The coil of a small mains-powered relay runs on about 8 mA and so needs 13,500 turns of 0.04 mm wire, 0.046 mm over the enamel. This part carries that winding. Datum: the core's axis and the yoke's upper face.

- Core 4 mm in diameter; its 6.5 mm pole head begins 20.1 mm above the yoke.
- The yoke's upright stands 5.7 mm from the axis on one side (+x), with a 0.6 mm radius in the corner.
- Two cheeks of the relay's base, 10.6 mm apart, flank the lower end near the upright.
- The wire's ends go to two flat pins, 0.6 x 1.0 mm, at x = -5 and y = ±3.5, which run down to the circuit board.
- The coil must not turn or rattle.
- Coil heat about 0.4 W in 60 °C air; V-0.
- Needed: 100,000 a year.

Room for wire decides this part. The barrel's wall is 0.85 mm at the ends of its bore, which brings it to 6 mm outside. Winding up to 10 mm leaves 2.0 x 17.25 = 34.5 mm². The wire takes 13,500 x 0.046² = 28.6 mm², so it fills 83%.

PBT-GF30 V0 flows into these walls and keeps its shape in the coil's heat. Slides form the winding room. The bore tapers from 4.3 mm at each end to 4.1 in the middle, so two core pins can draw out and the 4 mm core still passes.

The height is 20.1 mm, so the core's head holds the bobbin down. The upper flange is round, 10.2 mm across and 0.85 thick. The foot is rectangular, 2 mm thick and 10.4 mm wide, and the cheeks keep it from turning. It stops 5.1 mm from the axis, clear of the yoke's bend. It grips the two pins with 0.06 mm of interference, and two 1 mm slots lead the wire out to them.

CAD program (CadQuery, mm):

```python
"""Bobbin. Held down by the core's pole; its square foot is keyed by the base's cheeks and carries the coil's pins"""

import math

import cadquery as cq

DRAFT = 0.5
PLAY = 0.15
RELAY_FLOOR = 2
RELAY_WALL = 1.2
TIGHT = 0.06
CORE_X = -16.2
CORE_D = 4
POLE_T = 0.7
POLE_HEIGHT = 24
COIL_D, BOBBIN_T, BOBBIN_FOOT, WIRE_SLOT_Y = 10, 0.85, 2, 1.6
IRON_T = 1.2
IRON_W = 10.4
IRON_R = 0.6
HINGE_X = -9.3
ROW_PITCH = 7
TAB_T = 0.6
TAB_PIN = 1
BOBBIN_H, BOBBIN_R = POLE_HEIGHT - POLE_T - IRON_T - RELAY_FLOOR, HINGE_X - IRON_T - IRON_R - CORE_X
ROWS = (ROW_PITCH / 2, -ROW_PITCH / 2)

barrel, heel = CORE_D / 2 + PLAY + BOBBIN_T, COIL_D / 2 + RELAY_WALL

foot = (
    cq.Workplane("XY")
    .moveTo((BOBBIN_R - heel) / 2, 0)
    .rect(heel + BOBBIN_R, IRON_W)
    .extrude(BOBBIN_FOOT)
    # the wire's start and end leave by these slots
    .pushPoints([(-(heel + barrel) / 2, y) for y in (-WIRE_SLOT_Y, WIRE_SLOT_Y)])
    .rect(heel - barrel, 1)
    .cutBlind(BOBBIN_FOOT)
    .pushPoints([(-COIL_D / 2, y) for y in ROWS])
    .rect(TAB_T - TIGHT, TAB_PIN - TIGHT)
    .cutBlind(BOBBIN_FOOT)
)
flange = cq.Workplane("XY").workplane(offset=BOBBIN_H).circle(BOBBIN_R).extrude(-BOBBIN_T)
tube = cq.Workplane("XY").circle(barrel).extrude(BOBBIN_H)

# the bore narrows from both ends to the middle
bore_r = CORE_D / 2 + PLAY
waist_r = bore_r - BOBBIN_H / 2 * math.tan(math.radians(DRAFT))
bore = (
    cq.Workplane("XZ")
    .polyline([(0, 0), (bore_r, 0), (waist_r, BOBBIN_H / 2), (bore_r, BOBBIN_H), (0, BOBBIN_H)])
    .close()
    .revolve(360, (0, 0, 0), (0, 1, 0))
)

result = foot.union(flange).union(tube).cut(bore)
```
